This is the control panel of a lab cooling unit. Datum: x from the centreline, y back from the panel's front face, z up from the bench, in mm.

It stands on a shelf, top z = 355.5, with M4 nuts at x = ±35, y = 31; the shelf is free to y = 39. The top cover's lip lies on it at z = 459.5, with M4 studs pointing down at x = ±72, y = 14. Side panels stand at x = ±80.5; they go on after the top cover.

It holds:
- a window 70 × 25 at (−27, 430);
- a snap-in mains switch, body 22 × 28, at (59, 426), gripping up to 1.15 of panel;
- a circuit board, front face y = 10, fixed at x = −65 and 35, z = 376 and 410;
- four rubber keys around (−15, 395), forming an oval ring 85.6 × 31.6 outside and 52.4 × 17.4 inside, parted by 2 mm diagonal gaps that start 13.5 either side of centre;
- two lamps 6 either side of that centre;
- an M4 earth stud, welded on top of the lower flange at x = 68, y = 27.

A label with the same key openings is glued over the front. Finger pressure only. 1,000 a year.

The switch's barbs limit the panel to 1.15 mm, so I use 1 mm DC01, laser cut, bent and powder coated. It is a channel 159 mm wide, which leaves 1 mm to each side panel. Powder adds 0.06 to 0.08 mm a face, so with both faces coated the panel is 1.12 to 1.16 mm thick, up to 0.01 mm too much for the barbs even before the sheet's own tolerance. So I have the back masked for 5 mm round the switch opening before coating, which leaves 1.06 to 1.08 mm there, and at least 0.07 mm for the sheet's tolerance. The bare band lies inside the cabinet, where a little surface rust does no harm.

The lower flange runs back 37 mm to take the shelf screws. The upper one is 21 mm deep and carries the cover's lip. Its stud holes are 6 mm, so that the cover drops on easily. The channel's ends stay open, and the nuts at x = ±72 can be reached from there until the side panels go on.

The key openings clear the rubber by 0.4 mm all round. That leaves steel webs only 1.2 mm wide holding the island with the lamps. The label is cut out for the keys too and adds little, but the webs bear a finger by themselves: 10 N at one end of the island puts 5 N on each of two webs 10.2 mm long, and 5 × 10.2 / 2 / 0.2 = 128 MPa is under the 140 MPa at which DC01 may begin to yield. The window opening has 0.5 mm all round.

Four 4.2 mm holes take pressed standoffs for the board, so no screw heads show under the label.

The panel can be touched and carries a mains switch, so it must be earthed. The M4 earth stud is welded to the bare lower flange at x = 68, y = 27, and masked before powder coating. It needs no hole, and the program draws neither it nor the masking, here or round the switch opening.

CAD program (OpenSCAD, mm):

```openscad
// Fascia.

$fn = 96;

SKIN = 1;
SEAM_X = 80;
SEAM = 1;
PLAY = 0.2;  // the fits are the room at bent and powder-coated sheet
FIT = 0.5;
SNAP_FIT = 0.3;
PANEL_X = SEAM_X - SEAM / 2;
FASCIA_LOW = 355.5;
FASCIA_HIGH = 459.5;
FASCIA_FOOT = 37;
TOP_LIP = 21;
M4_WIDE = 5;
M5_CLEAR = 6;
STANDOFF_HOLE = 4.2;
OVERLAY_AT = [-15, 409];
WINDOW_AT = [-27, 430];
LENS = [70, 25];
OVAL = [43, 16];
OVAL_EYE = [26, 8.5];
OVAL_AT = [-15, 395];
KEY_SPLIT = 13.5;
KEY_WEB = 1.2;
LAMPS = [[-6, 0], [6, 0]];
SWITCH_AT = [59, 426];
SWITCH_CUT = [22, 28];  // the back is masked from powder for 5 round it, so that the switch's barbs can snap behind
CONTROL_HOLES = [for (x = [-50, 50], y = [-33, 1]) [x, y]];
PANEL_FIXINGS = [for (x = [-35, 35]) [x, 31, FASCIA_LOW + SKIN]];
TOP_STUDS = [for (x = [-72, 72]) [x, TOP_LIP - 7, FASCIA_HIGH + SKIN]];  // at the fascia's open ends, where fingers and a spanner reach

BEND = 1.5 * SKIN;  // radius at the middle of the sheet
eps = 0.01;

// Drawing on the front, x across and y up, with its z axis towards the user.
module on_front(spot = [0, 0], y = 0) {
    translate([spot[0], y, spot[1]]) rotate([90, 0, 0]) children();
}

module rounded_block(inset, r) {
    translate([inset, FASCIA_LOW + inset])
        offset(r = r) offset(delta = -r)
            square([2 * FASCIA_FOOT, FASCIA_HIGH - FASCIA_LOW - 2 * inset]);
}

// Section of the bent sheet, y across and z up.
module folded() {
    height = FASCIA_HIGH - FASCIA_LOW;
    difference() {
        rounded_block(0, BEND + SKIN / 2);
        rounded_block(SKIN, BEND - SKIN / 2);
        translate([FASCIA_FOOT, FASCIA_LOW - 1])
            square([2 * FASCIA_FOOT, height + 2]);
        translate([TOP_LIP, FASCIA_LOW + height / 2])
            square([2 * FASCIA_FOOT, height]);
    }
}

// Round hole through the wall.
module pierce(d, reach = 5) {
    cylinder(d = d, h = 2 * reach, center = true);
}

module ellipse(radii) {
    scale(radii) circle(1, $fn = 288);
}

// Four keys cut from an oval ring by webs at 45 degrees.
module key_outlines(grow) {
    r = 0.4 + grow;
    web = KEY_WEB + 2 * (PLAY - grow);
    offset(r = r) offset(delta = -r)
        difference() {
            ellipse([OVAL[0] + grow, OVAL[1] + grow]);
            ellipse([OVAL_EYE[0] - grow, OVAL_EYE[1] - grow]);
            for (angle = [45, 135, 225, 315])
                translate([(angle == 45 || angle == 315) ? KEY_SPLIT : -KEY_SPLIT, 0])
                    rotate(angle)
                        translate([0, -web / 2]) square([OVAL[0], web]);
        }
}

module front_openings() {
    translate(WINDOW_AT)
        square([LENS[0] + 2 * FIT, LENS[1] + 2 * FIT], center = true);
    translate(SWITCH_AT)
        square([SWITCH_CUT[0] + SNAP_FIT, SWITCH_CUT[1] + SNAP_FIT], center = true);
    translate(OVAL_AT) {
        key_outlines(PLAY);
        for (spot = LAMPS) translate(spot) circle(1.5);
    }
}

difference() {
    rotate([90, 0, 90])
        linear_extrude(2 * PANEL_X, center = true) folded();
    on_front(y = SKIN + eps)
        linear_extrude(SKIN + 2 * eps) front_openings();
    for (spot = CONTROL_HOLES)
        on_front(OVERLAY_AT + spot) pierce(STANDOFF_HOLE);
    for (place = TOP_STUDS)
        translate(place) pierce(M5_CLEAR);
    for (place = PANEL_FIXINGS)
        translate(place) pierce(M4_WIDE);
}
```
